The right wall of the fixed cradle in which a draw-out circuit breaker rides on rails. Positions are y/z in mm, rearward from the cradle's front and up from the shelf.
- Inner face: flat, 201 mm from centre. Room: to 220.5 mm.
- Base, M6 screws: 84/20, 108/20, 187/23, 335/25. Earth bolt, M8: 130/20.
- Base's front edge, 3 mm sheet, crosses to the outside: y 40 to 58 on the shelf, with a lip at y 40 to 43 up to z 35.
- Rail guides, M5: 50/53, 154/53, 335/53, 63/202, 151/202, 302/202.
- Top brackets, M5: 142/364, 182/364. Hood, outside, M4: 113/322, 317/322.
- Earth spring, M6: 280/163, 280/183.
- Fixed 8 mm pins: 165/224, 105/124. Turning 20 mm shaft: 235/33.
- Hand-hold liner: opening 88 by 36 at 229/327; M4 at 199/354, 259/354.
- Rear wall at y 364: M6 at 213.5 from centre, z 33.5, 179, 273.5; 7.7 mm peg, z 301.5.
- Loads: half a 50 kg breaker, 179 mm ahead of the lower guide; 750 N between shaft and rear wall.
- 20,000 yearly.

Many parts must find their places on one flat wall, so a blanked sheet suits it: most openings come with the blank, and 20,000 a year pays for the die. It is 4 mm S235, zinc-plated. That thickness gives an M6 screw four turns of thread and an M5 five, so the screws need no nuts.

The drawn-out breaker puts 245 N × 0.179 m = 44 N·m into the sheet's own plane, where it is stiff.

Three flanges turn outward at the rear for the wall, which leaves the inside flat for the guides. Racking loads each with about 250 N, 10.5 mm from the web's middle: 2.6 N·m on 163 mm³, or 16 MPa. Two ridges pressed across each bend stiffen it further. An 8 mm hole takes the wall's peg, so the wall is located before its screws go in.

Two feet turn outward onto the shelf. Further windows and holes are for accessories, interlocks and a lifting hook.

The model, in CadQuery:

```python
"""Right side plate."""

import math
import cadquery as cq

SIDES = (-1, 1)


def polar(centre, radius, angle):
    return centre[0] + radius * math.cos(math.radians(angle)), centre[1] + radius * math.sin(math.radians(angle))


def bearing(a, b):
    return math.degrees(math.atan2(b[1] - a[1], b[0] - a[0]))


PLATE_T = 4
PIN_D = 8
DOWEL_FIT = 0.02  # dowels are pressed into holes reamed this much under size
DOWEL_HOLE = PIN_D - DOWEL_FIT
SHAFT_RUN = 20.2
HALF_W, HEIGHT = 220.5, 439
SIDE_IN, SIDE_BEND = 201, 4
SIDE_OUT = SIDE_IN + PLATE_T
SIDE_FRONT, SIDE_TOP, SIDE_EAR_TOP = 7, 354, 372
FLANGE_Y = 360
FLANGES_Z = ((6, 68), (148, 209), (257, 346))
FLANGE_HOLE_X, FLANGE_SCREWS_Z, FLANGE_PEG_Z, FLANGE_CORNER = HALF_W - 7, (33.5, 179, 273.5), 301.5, 2.5
DARTS_Z, DART_LEG = (17, 54, 161.5, 197.5, 288, 317.5), 9
FEET_Y, FOOT_HOLE = ((159, 240), (269, 284)), 4.2
BASE_SCREWS = ((84, 20), (108, 20), (187, 23), (335, 25))
EARTH_BOLT = (130, 20)
SHOE_W = 40
SHOE_Z = 173
EARTH_Y = 280
EARTH_SCREWS = [(EARTH_Y, SHOE_Z + s * SHOE_W / 4) for s in SIDES]
GUIDES = ((43, 53), (40, 202))  # front end and middle height of the lower and the upper guide
GUIDE_HOLES = ((7, 111, 292), (23, 111, 262))
RAIL_STOP = (105, 124)
HAND_HOLD_Y = 229
HAND_HOLD_Z = (309, 345)
HAND_HOLD_HALF = 44
GRIP_SCREWS = [(s * 30, 354) for s in SIDES]
HOOD_SCREW_Z = 322
HOOD_SCREWS = [(y, HOOD_SCREW_Z) for y in (113, 317)]
BRACKET_SCREWS = ((142, 364), (182, 364))
CROSS_SHAFT = (235, 33)
WALL_Y = FLANGE_Y + PLATE_T
ROCKER = (165, 224)


def outline(workplane, *corners):
    """A closed outline through corners (u, v) or (u, v, radius)."""
    ends = []
    for k, corner in enumerate(corners):
        before, here, after = (cq.Vector(*corners[(k + i) % len(corners)][:2]) for i in (-1, 0, 1))
        if len(corner) < 3 or not corner[2]:
            ends.append((here, None, here))
            continue
        a, b = (before - here).normalized(), (after - here).normalized()
        half = a.getAngle(b) / 2
        run = corner[2] / math.tan(half)
        ends.append((here + a * run, here + (a + b).normalized() * (corner[2] * (1 / math.sin(half) - 1)), here + b * run))
    wire = workplane.moveTo(ends[0][2].x, ends[0][2].y)
    for start, middle, end in ends[1:] + ends[:1]:
        wire = wire.lineTo(start.x, start.y)
        if middle is not None:
            wire = wire.threePointArc((middle.x, middle.y), (end.x, end.y))
    return wire.close()


def rect(u0, u1, v0, v1, radius=0):
    """The corners of a rectangle, for outline."""
    return (u0, v0, radius), (u1, v0, radius), (u1, v1, radius), (u0, v1, radius)


def lever_outline(workplane, *eyes):
    """Tangents round circles (centre, radius), anticlockwise."""
    normals = [bearing(a, b) - math.degrees(math.acos((ra - rb) / math.dist(a, b))) for (a, ra), (b, rb) in zip(eyes, eyes[1:] + eyes[:1])]
    wire = workplane.moveTo(*polar(*eyes[0], normals[-1]))
    for k, ((centre, radius), following) in enumerate(zip(eyes, eyes[1:] + eyes[:1])):
        start, end = normals[k - 1], normals[k]
        turn = (end - start) % 360
        wire = wire.threePointArc(polar(centre, radius, start + turn / 2), polar(centre, radius, end))
        wire = wire.lineTo(*polar(*following, end))
    return wire.close()


GUIDE_SCREWS_AT = [(y + along, z) for (y, z), row in zip(GUIDES, GUIDE_HOLES) for along in row]
GRIP_SCREWS_AT = [(HAND_HOLD_Y + y, z) for y, z in GRIP_SCREWS]
SIDE_HOLES = (  # diameter, centres
    # for accessories and interlocks
    (4.5, ((15, 278), (25, 268), (14, 268), (15, 258), (25, 248), (15, 238), (25, 228), (15, 218), (18, 168))),
    (5.2, ((332, 291), (261, 291), (168, 289), (90, 268), (65, 268), (114, 191), (114, 141), (314, 12), (83, 317), (102, 319))),
    (7, ((313, 54),)),
    (8, ((196, 255), (76, 204), (107, 54))),
    (9, ((251, 165), (161, 116), (177, 87), (17, 51), EARTH_BOLT)),
    # upper front corner
    (4.5, ((30, 324),)),
    (SHAFT_RUN, (CROSS_SHAFT,)),
    (PIN_D, (ROCKER,)),
    (DOWEL_HOLE, (RAIL_STOP,)),
    (6, (*BASE_SCREWS, *EARTH_SCREWS)),
    (5, (*GUIDE_SCREWS_AT, *BRACKET_SCREWS)),
    (4, (*HOOD_SCREWS, *GRIP_SCREWS_AT)),
)


def dart(z, below):
    """A ridge that is pressed across the flange's bend, that far below the plate's outer face."""
    crest, ridge = (SIDE_OUT + DART_LEG / 2, FLANGE_Y - DART_LEG / 2), PLATE_T + 0.5
    apex, root = ridge * (math.sqrt(2) - 1) - below * math.sqrt(2), -DART_LEG - 2
    across = cq.Workplane(cq.Plane(origin=(*crest, z), xDir=(0, 0, 1), normal=(1, 1, 0)))
    return outline(across, (apex - root, root), (0, apex, ridge - below), (root - apex, root)).extrude(2 * DART_LEG, both=True)


rear, foot = FLANGE_Y - SIDE_BEND, PLATE_T + SIDE_BEND
edge, tip = HALF_W - 2 * FLANGE_CORNER, HALF_W
side = cq.Workplane("YZ", origin=(SIDE_IN, 0, 0))

# web
plate = outline(
    side,
    (SIDE_FRONT, 21, 3), (39.5, 21), (39.5, 35.5), (44, 35.5), (44, 8), (48, 3.5), (59, 3.5), (59, 0), (341, 0), (350, 6), (rear, 6),
    (rear, FLANGES_Z[2][1]), (300, FLANGES_Z[2][1], 3), (300, SIDE_EAR_TOP, 5), (116, SIDE_EAR_TOP, 3), (116, SIDE_TOP, 2),
    (SIDE_FRONT + 3, SIDE_TOP, 3), (SIDE_FRONT + 3, 314, 2), (SIDE_FRONT, 311, 2),
    (SIDE_FRONT, 147, 2), (15, 147, 2), (15, 154, 2), (27, 154, 2), (27, 73, 4), (SIDE_FRONT, 58, 4),
).extrude(PLATE_T)

windows = [
    ((y0 - 4, 0), (y1 + 4, 0), (y1 + 4, foot + 2, 1.5), (y1, foot + 2, 1.5), (y1, foot), (y0, foot), (y0, foot + 2, 1.5), (y0 - 4, foot + 2, 1.5))
    for y0, y1 in FEET_Y
]
windows += [rect(rear - 2, rear, z0, z1) for (_, z0), (z1, _) in zip(FLANGES_Z, FLANGES_Z[1:])]
windows += [
    (  # hand hold
        (HAND_HOLD_Y + HAND_HOLD_HALF, HAND_HOLD_Z[0], 3), (HAND_HOLD_Y + HAND_HOLD_HALF, HAND_HOLD_Z[1], 8),
        (HAND_HOLD_Y - HAND_HOLD_HALF, HAND_HOLD_Z[1], 8), (HAND_HOLD_Y - HAND_HOLD_HALF, HAND_HOLD_Z[0], 3),
    ),
    rect(186, 254, 279, 297, 1), rect(176, 188, 287, 291.5, 1), rect(277, 289, 283, 298, 1), rect(270, 279, 289, 294, 1), rect(305, 315, 288, 294, 1), rect(232, 245, 256, 273, 1),
    ((121, 259, 1), (157, 259, 1), (157, 295, 17), (121, 295, 17)), rect(111, 123, 264, 271, 1),
    rect(57, 82, 130, 180, 2), rect(62, 78, 62, 97, 2), rect(98, 116, 306, 311, 1), rect(74, 101, 304, 309, 1), rect(333, 338, 199, 207, 1),
    ((19, 179, 1), (25, 179, 1), (25, 183), (29, 183, 1), (29, 193, 1), (22, 193), (13, 188, 1), (13, 184, 1), (19, 184)),
]
for window in windows:
    plate = plate.cut(outline(side, *window).extrude(PLATE_T))
plate = plate.cut(lever_outline(side, ((107, 219), 17), ((98, 243), 2), ((80, 225), 2)).extrude(PLATE_T))  # lifting eye

for diameter, centres in SIDE_HOLES:
    plate = plate.cut(side.pushPoints(centres).circle(diameter / 2).extrude(PLATE_T))

# rear flanges
for z0, z1 in FLANGES_Z:
    bend = outline(
        cq.Workplane("XY", origin=(0, 0, z0)),
        (SIDE_IN, rear - 1), (SIDE_OUT, rear - 1), (SIDE_OUT, FLANGE_Y, SIDE_BEND),
        (edge, FLANGE_Y), (edge, WALL_Y), (SIDE_IN, WALL_Y, SIDE_BEND + PLATE_T),
    ).extrude(z1 - z0)
    end = outline(
        cq.Workplane("XZ", origin=(0, FLANGE_Y, 0)),
        (edge, z0), (tip, z0, FLANGE_CORNER), (tip, z1, FLANGE_CORNER), (edge, z1),
    ).extrude(-PLATE_T)
    plate = plate.union(bend).union(end)

# feet
for y0, y1 in FEET_Y:
    bend = outline(
        cq.Workplane("XZ", origin=(0, y0, 0)),
        (SIDE_IN, foot + 1), (SIDE_IN, 0, SIDE_BEND + PLATE_T), (edge, 0),
        (edge, PLATE_T), (SIDE_OUT, PLATE_T, SIDE_BEND), (SIDE_OUT, foot + 1),
    ).extrude(y0 - y1)
    end = outline(
        cq.Workplane("XY"),
        (edge, y0), (tip, y0, FLANGE_CORNER), (tip, y1, FLANGE_CORNER), (edge, y1),
    ).extrude(PLATE_T)
    plate = plate.union(bend).union(end)

flange = cq.Workplane("XZ", origin=(0, FLANGE_Y, 0))
plate = plate.cut(flange.pushPoints([(FLANGE_HOLE_X, z) for z in (*FLANGE_SCREWS_Z, 329.5)]).circle(6 / 2).extrude(-PLATE_T))
plate = plate.cut(flange.pushPoints([(FLANGE_HOLE_X, FLANGE_PEG_Z)]).circle(PIN_D / 2).extrude(-PLATE_T))
plate = plate.cut(cq.Workplane("XY").pushPoints([(HALF_W - 6, FEET_Y[0][0] + 12)]).circle(FOOT_HOLE / 2).extrude(PLATE_T))

# darts across the bend of the rear flanges
corner = cq.Workplane("XY").box(HALF_W - SIDE_OUT + 1, FLANGE_Y + 1, HEIGHT, centered=False).translate((SIDE_OUT - 1, 0, 0))
for z in DARTS_Z:
    plate = plate.union(dart(z, 0).intersect(corner))
for z in DARTS_Z:
    plate = plate.cut(dart(z, PLATE_T))

result = plate
```
